- The fixed half of a drone arm's folding joint. Datum: arm axis, x outward from the hinge pin's plane, y toward the pin.
- Frame clamps: bore 40, each 10 wide, centred at x = -39 and -74. One 4 mm dowel sets the angle: at x = -74, 90 degrees either way from +y, or at x = -39, 125 degrees either way. The same part must suit all four.
- Hinge pin: 5 x 24, square to the axis, at x = 0, y = 16.5. The arm's tongue is 13.1 wide, 5.5 in radius round the pin, with a 0.9 spring washer.
- The arm's collar, 45.8 across, meets the root at x = 13 and swings away up to 130 degrees.
- A nut sleeve, M48 x 2, holds it shut; its thread covers x = 1 to 15.
- Two power wires, a signal lead and a 6 mm hose pass through. On two of the four arms a 35 mm foam plug seals round them at x = -45.
- Load: 150 N upward at x = 609.
- Wet, corrosive spray. 3,200 a year.

Wires and hose need an open middle, so I start from thick 6061 tube and turn it, then mill the fork. The bore is 34 mm, which squeezes the foam plug, and narrows to 28 under the thread.

The outside is 40 mm for the clamps, with a 42 mm shoulder beside the outer one. At that clamp the load gives 150 x 648 = 97 N m, or 32 MPa on the 40 x 34 section before the dowel hole's effect.

The M48 x 2 thread runs from x = -7 to the flat face at 13. That face carries the collar, so the pin only guides. The slot for the tongue is 14 mm wide, and a slanting cut at its mouth lets the collar swing past. The pin presses into 4.97 mm reamed holes.

Four dowel holes let one part lie in all four positions. Anodising protects it, with the pin's holes masked.

The model, in build123d:

```python
"""Arm root."""

import math
from build123d import *

PRESS = 0.03  # a reamed hole under the pin that is pressed into it
CUT = Mode.SUBTRACT


def sin(angle):
    return math.sin(math.radians(angle))


def cos(angle):
    return math.cos(math.radians(angle))


def tan(angle):
    return math.tan(math.radians(angle))


def outline(points, plane=Plane.XY):
    """A face within corners (x, y) or (x, y, radius)."""
    spots, corners, edges = [Vector(p[0], p[1]) for p in points], [], []
    for k, here in enumerate(spots):
        radius = points[k][2] if len(points[k]) > 2 else 0
        back, ahead = (spots[k - 1] - here).normalized(), (spots[(k + 1) % len(spots)] - here).normalized()
        half = back.get_angle(ahead) / 2
        corners.append([here + back * (radius / tan(half)), here + (back + ahead).normalized() * (radius / sin(half) - radius),
                        here + ahead * (radius / tan(half))] if radius else [here])
    for before, corner in zip(corners[-1:] + corners, corners):
        if (corner[0] - before[-1]).length > 1e-6:
            edges.append(Edge.make_line(before[-1], corner[0]))
        if len(corner) > 1:
            edges.append(Edge.make_three_point_arc(*corner))
    return plane * Face(Wire(edges))


def turned(points):
    """The half section (r, z) of a round piece."""
    return outline(points, Plane.XZ)


def peg(d, z0, z1, draft=0, at=(0, 0)):
    """A round boss or pin, d across at z0, that shrinks by its draft toward z1."""
    plane, length = Plane((*at, z0), x_dir=(1, 0, 0), z_dir=(0, 0, z1 - z0)), abs(z1 - z0)
    return Solid.make_cone(d / 2, d / 2 - length * tan(draft), length, plane) if draft else Solid.make_cylinder(d / 2, length, plane)


def facing(origin, z_dir, x_dir=None):
    return Plane(origin, x_dir=x_dir, z_dir=z_dir).location


TUBE_D = 40
REAR_ROLL = 35
PIN_D = 5
PIN_Y = 16.5
PIN_SEAT = 13
BUTT_X = 13
LOCK_D = 48
CLAMP_X = (-39, -74)
ROOT_END, ROOT_SHOULDER, ROOT_NECK, ROOT_THREAD = -80, -33.9, 21, -7
ROOT_BORE, ROOT_THROAT = 34, 28
ROOT = [(19.5, ROOT_END), (TUBE_D / 2, ROOT_END + 0.5), (TUBE_D / 2, ROOT_SHOULDER), (ROOT_NECK, ROOT_SHOULDER), (ROOT_NECK, ROOT_THREAD - 4),
        (LOCK_D / 2, ROOT_THREAD), (LOCK_D / 2, BUTT_X - 1.3), (LOCK_D / 2 - 1.3, BUTT_X)]
ROOT_INSIDE = [(ROOT_THROAT / 2 + 1, BUTT_X), (ROOT_THROAT / 2, BUTT_X - 1), (ROOT_THROAT / 2, -14), (ROOT_BORE / 2, -20), (ROOT_BORE / 2, ROOT_END + 1),
               (ROOT_BORE / 2 + 1, ROOT_END)]
SLOT_W, SLOT_FLOOR, SLOT_END, SLOT_R = 14, 9, -12.6, 4.2
CORNER_CUT = [(BUTT_X + 1, PIN_Y - 3.5), (BUTT_X - 3.8, 26)]  # lets the arm's collar swing past
DOWEL_D = 4
ALONG_ARM = Plane((0, 0, 0), x_dir=(0, -1, 0), z_dir=(1, 0, 0))
ROOT_DOWELS = [(CLAMP_X[1], 90), (CLAMP_X[1], -90), (CLAMP_X[0], 90 + REAR_ROLL), (CLAMP_X[0], -90 - REAR_ROLL)]


def radial(x, angle):
    return facing((x, 0, 0), (0, cos(angle), sin(angle)))


with BuildPart() as root:
    revolve(ALONG_ARM.location * turned(ROOT + ROOT_INSIDE), Axis.X)
    slot = [(SLOT_END, -SLOT_W / 2, SLOT_R), (20, -SLOT_W / 2), (20, SLOT_W / 2), (SLOT_END, SLOT_W / 2, SLOT_R)]
    extrude(outline(slot, Plane.XZ.offset(-SLOT_FLOOR)), 20, dir=(0, 1, 0), mode=CUT)
    extrude(outline([*CORNER_CUT, (BUTT_X + 1, 26)]), 25, both=True, mode=CUT)
    add([peg(PIN_D - PRESS, -25, 25, at=(0, PIN_Y)), peg(7.94, PIN_SEAT, 25, at=(0, PIN_Y))], mode=CUT)
    add([radial(x, a) * peg(DOWEL_D + 0.1, 15, 21) for x, a in ROOT_DOWELS], mode=CUT)

result = root.part
```
